This plate closes the front of a small vane motor and holds the rotor's front bearing. Take the bearing's front face as x = 0, with x running back toward the rotor.

- Housing bore: 32 mm.
- Bearing 6000: 26 mm outside, 8 mm wide; its inner ring is 15.1 mm across and turns.
- A threaded ring presses on the bearing's outer ring with 2.9 kN. That force must pass through the plate into the cylinder, whose front face is at x = 11.
- A spacer 12.4 mm across turns with the rotor and passes through the plate.
- The rotor's end, 21 mm across, runs 0.05 mm behind the plate at up to 25,000 rpm, and the vanes slide along it.
- Radial load on the bearing: 87 N.
- Oil-mist air at 6.3 bar on the rotor's side. 20,000 a year.

The clamp force has to go through the bearing's outer ring, so the plate starts 0.3 mm behind the bearing's front face and the threaded ring can't land on the plate first. The bearing sits in a 26 mm pocket, 7.7 mm deep, on a shoulder that runs in to 22 mm. That ring has 151 mm² of area, so 2.9 kN gives only 19 MPa. Inside it a relief 0.5 mm deep keeps the turning inner ring free.

Behind the pocket a 3 mm web faces the rotor. Its 12.7 mm hole leaves 0.15 mm round the spacer, so the two don't touch. What keeps leakage small is the rotor's 0.05 mm running gap: at the hole's edge it opens only 2.0 mm², against 5.9 mm² round the spacer. The rim is 31.98 mm, a sliding fit in the housing.

The shape is round with few levels along one axis, so it suits sintered steel. It is hardened against the vanes' rubbing, then ground on seat, shoulder, rim and running face.

CAD program (CadQuery, mm):

```python
"""Front plate. stock: what is left on the faces that are ground."""

import cadquery as cq

MOTOR_D = 31.98
FRONT_BEARING = (10, 15.1, 26, 8)
PLATE_WEB = 3
PLATE_RELIEF = 0.5
FRONT_RELIEF_D = 22
FRONT_HOLE = 12.7
BEARING_PROUD = 0.3
FRONT_PLATE_L = FRONT_BEARING[3] + PLATE_WEB

stock = 0

pocket, width = FRONT_BEARING[2] - 2 * stock, FRONT_BEARING[3]
outline = [
    (BEARING_PROUD, MOTOR_D + 2 * stock),
    (BEARING_PROUD, pocket),
    (width - stock, pocket),
    (width - stock, FRONT_RELIEF_D),
    (width + PLATE_RELIEF, FRONT_RELIEF_D - 1),
    (width + PLATE_RELIEF, FRONT_HOLE),
    (FRONT_PLATE_L + stock, FRONT_HOLE),
    (FRONT_PLATE_L + stock, MOTOR_D + 2 * stock),
]
plate = (
    cq.Workplane("XY")
    .polyline([(x, d / 2) for x, d in outline])
    .close()
    .revolve(360, (0, 0, 0), (1, 0, 0))
)

result = plate
```
